A two-part injection mould travels and is hoisted as one piece. This part ties the halves together until both are bolted into the press.
- It lies on the end faces of the two outer plates, which are level with each other. Between them the mould stands back.
- Each plate has an M6 thread, 13 mm deep. With the mould shut, the threads are 141 mm apart, on a line 9 mm below the plates' top edges. Nothing may stick up past those edges.
- Guide pillars overlap their bushes by 32 mm and keep the halves in line; they must not slide apart.
- Worst pull along the part: the whole mould's weight, 76 kg × 9.81 = 746 N, if it tips on the hook.
- The setter takes it off with a hand tool before the press runs, and keeps it for the next move.
- Workshop air, 5 to 40 °C. 40 a year.

All this part does is hold two threads at a fixed distance, so a straight flat bar is enough. It is sawn from bright C45 flat bar, 15 × 10, milled to 9 thick and drilled.

The bar is 161 mm long, 15 wide and 9 thick. Its two 6.6 mm holes are 141 mm apart, which leaves 6.7 mm of steel beyond each. At 15 mm wide it stays 1.5 mm below the plates' top edges.

The weakest section is across a hole: (15 − 6.6) × 9 = 76 mm². The full 746 N gives 10 N/mm² there, so strength doesn't decide the size.

The holes have 0.3 mm of room round each M6 screw, so the strap goes on without prising. Even if the screws slip, the halves part by only 0.6 mm, against 32 mm of overlap on the pillars. Two M6 × 20 screws reach 11 mm into the threads, and one key undoes both.

The model, in OpenSCAD:

```openscad
// Strap. The origin is midway between the screws, on the face that lies on the plates.
// STRAP_W gives the screws' places along the shut mould, from the outer face of one outer plate.

$fn = 96;

STRAP = [161, 15, 9];
STRAP_W = [31, 172];
SCREW_D = 6.6;
eps = 0.01;

// Cuts the screw holes through the strap.
module screws() {
    middle = (STRAP_W[0] + STRAP_W[1]) / 2;
    for (w = STRAP_W)
        translate([w - middle, 0, -eps])
            cylinder(d = SCREW_D, h = STRAP[2] + 2 * eps);
}

difference() {
    translate([-STRAP[0] / 2, -STRAP[1] / 2, 0])
        cube(STRAP);
    screws();
}
```
